This bar carries the bearings for one side of a walking toy's two idler axles, steel rods of 2 mm that turn at up to 90 rpm. With the datum on the floor plate's upper face, midway between the axles, they lie at (±37.5, 12). The bar sits flat against the inside of a 2.5 mm side plate, which has 2.1 mm holes at (±33, 19) for blunt 2 x 6 mm tapping screws put in from outside. A motor plate stands 4.85 mm from the side plate and reaches 24 mm each way from the middle. One bearing takes up to 3.8 N when a child holds a leg. The rods must also line up with an equal bar across the body. Rooms are dry, wax is the only lubricant, and 10,000 bars a year are wanted.

At 3.8 N on a 2 mm rod, a plate 2.5 mm thick sees 3.8 / (2 x 2.5) = 0.76 MPa. Waxed plywood should stand that at 90 rpm without bushes, though its wear is still to be tested. The thickness also leaves 2.35 mm to the motor plate.

Both running holes are cut by laser in the same piece, so their 75 mm spacing doesn't depend on assembly. They are 2.4 mm wide, and the 0.4 mm of play lets a rod turn freely when the two bars are slightly out of line. Ends of 6.5 mm radius leave 5.3 mm of wood round each hole.

The screws cut their own thread in 1.4 mm pilots and act as dowels, since the axles load them only in shear. They bite in just 2.5 mm of ply, so they are turned until they seat and no further. A slot of 40 x 10 mm opens the middle of the bar.

The part in build123d (millimetres):

```python
"""Axle keeper. A bar inside the side plate, whose two round holes are the axles' bearings."""

from build123d import *

SIDES = (-1, 1)
PLY = 2.5
AXLE_PITCH = 75
AXLE_HEIGHT = 12
AXLES = [(side * AXLE_PITCH / 2, AXLE_HEIGHT) for side in SIDES]
KEEPER_NOSE = 6.5
KEEPER_BOSS = 3.5
KEEPER_WINDOW, KEEPER_WINDOW_HEIGHT = 40, 10
KEEPER_SCREW_Y, KEEPER_SCREW_Z = 33, 19
KEEPER_SCREWS = [(side * KEEPER_SCREW_Y, KEEPER_SCREW_Z) for side in SIDES]
ROD = 2
ROD_PLAY = 0.4
TAPPING = 2
WOOD_PILOT = 0.7 * TAPPING

bottom, top = AXLE_HEIGHT - KEEPER_NOSE, KEEPER_SCREW_Z + KEEPER_BOSS
with BuildPart() as keeper:
    with BuildSketch() as outline:
        with Locations((0, bottom)):
            Rectangle(2 * (KEEPER_SCREW_Y + KEEPER_BOSS), top - bottom, align=(Align.CENTER, Align.MIN))
        fillet(outline.vertices().group_by(Axis.Y)[-1], KEEPER_BOSS)
        with Locations((0, AXLE_HEIGHT)):
            SlotCenterToCenter(AXLE_PITCH, 2 * KEEPER_NOSE)
        with Locations(*AXLES):
            Circle((ROD + ROD_PLAY) / 2, mode=Mode.SUBTRACT)
        with Locations(*KEEPER_SCREWS):
            Circle(WOOD_PILOT / 2, mode=Mode.SUBTRACT)
        with Locations((0, (bottom + top) / 2)):
            SlotOverall(KEEPER_WINDOW, KEEPER_WINDOW_HEIGHT, mode=Mode.SUBTRACT)
    extrude(amount=PLY)

result = keeper.part
```
